- Hand knob of a pipe cutter's feed screw, turned with bare or gloved fingers, often wet or oily.
- Datum: the shoulder where the steel screw steps from Ø10 down to a knurled Ø8 end, 14 mm long. The knob is fixed on this end for good.
- Torque: 1.16 N m in normal setting, 2.5 N m from the strongest hand.
- The rear end is closed by a separate cap: skirt Ø26.8, 2.6 mm long, flange Ø28.4.
- Length counts, as the whole tool goes in a pouch: no more than 30 mm behind the shoulder.
- 10,000 a year, at low cost.

At 2.5 N m the grip decides the diameter. Over its ribs the knob is 34.8 mm across, which leaves 2,500 / 17.4 = 144 N at the rim for the strongest hand and 67 N in normal use. Sixty ribs give wet fingers a hold.

It is moulded in PA6-GF30 directly onto the knurl, which saves a fastening. The torque puts 2,500 / 4 / (π × 8 × 14) = 1.8 MPa of shear on that joint.

A solid knob would sink and cool slowly, so it is cored from the rear: a Ø13.5 hub, four 1.5 mm webs, a 3 mm front wall and a rim of about 2 to 3.5 mm. The hub runs on past the steel end and covers it.

The barrel is widest in the middle, where the mould parts, and the ribs run out towards both ends so that each half draws off. The mouth is Ø27 for the cap.

CAD program (CadQuery, mm):

```python
"""Knob. Moulded onto the spindle's knurl. The seam lies at z = 0 and the screw's shoulder at z = 12.7; Z points from the knob along the screw."""

import cadquery as cq

CORE_DRAFT = 1
THREAD_D = 10
NECK_D, NECK_FROM, NECK_TO, CHAMFER = 7.6, -34.7, -31.6, 0.5
KNURL_D, KNURL_L = 8, 14
SPIGOT_D = 6
SPIGOT_END = 41.5
COLLAR_T = 1.2
DISC_FITTED_H = 1.4
STACK_TO = 36.1
DISCS = 4
SHIM_T = 0.5
STACK_FROM = STACK_TO - DISCS * DISC_FITTED_H - SHIM_T
THREAD_TO = STACK_FROM - COLLAR_T
KNOB_FACE, KNOB_L, KNOB_D, KNOB_END_D, KNOB_EDGE_R, KNOB_SEAM = -45, 24.6, 33.6, 31, 1.2, 0.1
KNOB_COLLAR_D, KNOB_COLLAR_H = 13, 0.4
RIBS, RIB_D, RIB_W, RIB_H, RIB_L, RIB_CREST_L = 60, 34.8, 1.6, 1, 17, 11
KNOB_MOUTH, KNOB_WALL, KNOB_HUB_D, KNOB_HUB_L, KNOB_WEB = 27, 3, 13.5, 16.5, 1.5
CAP_SKIRT_L = 2.6
KNOB_X, SHANK_FROM = KNOB_FACE - KNOB_L / 2, KNOB_FACE + KNOB_COLLAR_H
SPINDLE_END = SHANK_FROM - KNURL_L


def spindle_blank():
    """The steel screw before its thread is cut; Z runs along it, away from the knob, and its shoulder lies at SHANK_FROM."""
    r, knurl, spigot = (d / 2 for d in (THREAD_D, KNURL_D, SPIGOT_D))
    return (
        cq.Workplane("XZ")
        .polyline([
            (0, SPINDLE_END), (knurl - CHAMFER, SPINDLE_END), (knurl, SPINDLE_END + CHAMFER), (knurl, SHANK_FROM),
            (r, SHANK_FROM), (r, NECK_FROM), (NECK_D / 2, NECK_FROM), (NECK_D / 2, NECK_TO), (r, NECK_TO + r - NECK_D / 2),
            (r, THREAD_TO - CHAMFER), (r - CHAMFER, THREAD_TO), (spigot, THREAD_TO),
            (spigot, SPIGOT_END - CHAMFER), (spigot - CHAMFER, SPIGOT_END), (0, SPIGOT_END),
        ])
        .close()
        .revolve(360, (0, 0, 0), (0, 1, 0))
    )


def knob_room():
    """The knob's hollow, open to -Z, round a hub with four webs."""
    end, floor = -KNOB_L / 2, KNOB_L / 2 - KNOB_WALL
    room = (
        cq.Workplane("XY", origin=(0, 0, end))
        .circle(KNOB_MOUTH / 2)
        .extrude(CAP_SKIRT_L)
        .faces(">Z")
        .workplane()
        .circle(KNOB_MOUTH / 2)
        .extrude(floor - end - CAP_SKIRT_L, taper=CORE_DRAFT)
    )
    hub = (
        cq.Workplane("XY", origin=(0, 0, KNOB_L / 2 - KNOB_HUB_L))
        .circle(KNOB_HUB_D / 2)
        .extrude(KNOB_HUB_L, taper=-CORE_DRAFT)
    )
    room = room.cut(hub)
    for size in ((KNOB_D, KNOB_WEB), (KNOB_WEB, KNOB_D)):
        web = (
            cq.Workplane("XY", origin=(0, 0, KNOB_L / 2 - KNOB_HUB_L + 2))
            .rect(*size)
            .extrude(KNOB_HUB_L, taper=-CORE_DRAFT)
        )
        room = room.cut(web)
    return room.edges().filter(lambda e: e.BoundingBox().zmax > floor - 0.01).fillet(0.6)


half = KNOB_L / 2
knob = cq.Workplane("XY")
for way, step in ((1, 0), (-1, KNOB_SEAM)):
    side = cq.Edge.makeTangentArc(
        cq.Vector(KNOB_D / 2 - step, 0), cq.Vector(-0.02, way), cq.Vector(KNOB_END_D / 2, way * half)
    )
    section = (
        cq.Sketch()
        .edge(side)
        .segment((KNOB_END_D / 2, way * half), (0, way * half))
        .segment((0, 0))
        .close()
        .assemble()
        .vertices(f">(1,{way},0)")
        .fillet(KNOB_EDGE_R)
    )
    barrel = cq.Workplane("XZ").placeSketch(section).revolve(360, (0, 0, 0), (0, 1, 0))

    # Half a rib: its crest sinks into the barrel and runs out to a point
    outlines = []
    for z, sunk in ((0, step), (RIB_CREST_L / 2, step + 0.15), (RIB_L / 2, 1.4)):
        crest = RIB_D / 2 - sunk
        outlines.append(cq.Wire.makePolygon(
            [
                cq.Vector(crest, 0, way * z),
                cq.Vector(crest - RIB_H, RIB_W / 2, way * z),
                cq.Vector(crest - RIB_H, -RIB_W / 2, way * z),
            ],
            close=True,
        ))
    rib = cq.Solid.makeLoft(outlines, True)
    ribs = cq.Workplane("XY").polarArray(0, 0, 360, RIBS).eachpoint(lambda loc: rib.moved(loc))
    knob = knob.union(barrel).union(ribs)

collar = cq.Workplane("XY", origin=(0, 0, half)).circle(KNOB_COLLAR_D / 2).extrude(KNOB_COLLAR_H)
knob = knob.union(collar).cut(knob_room()).cut(spindle_blank().translate((0, 0, -KNOB_X)))

result = knob
```
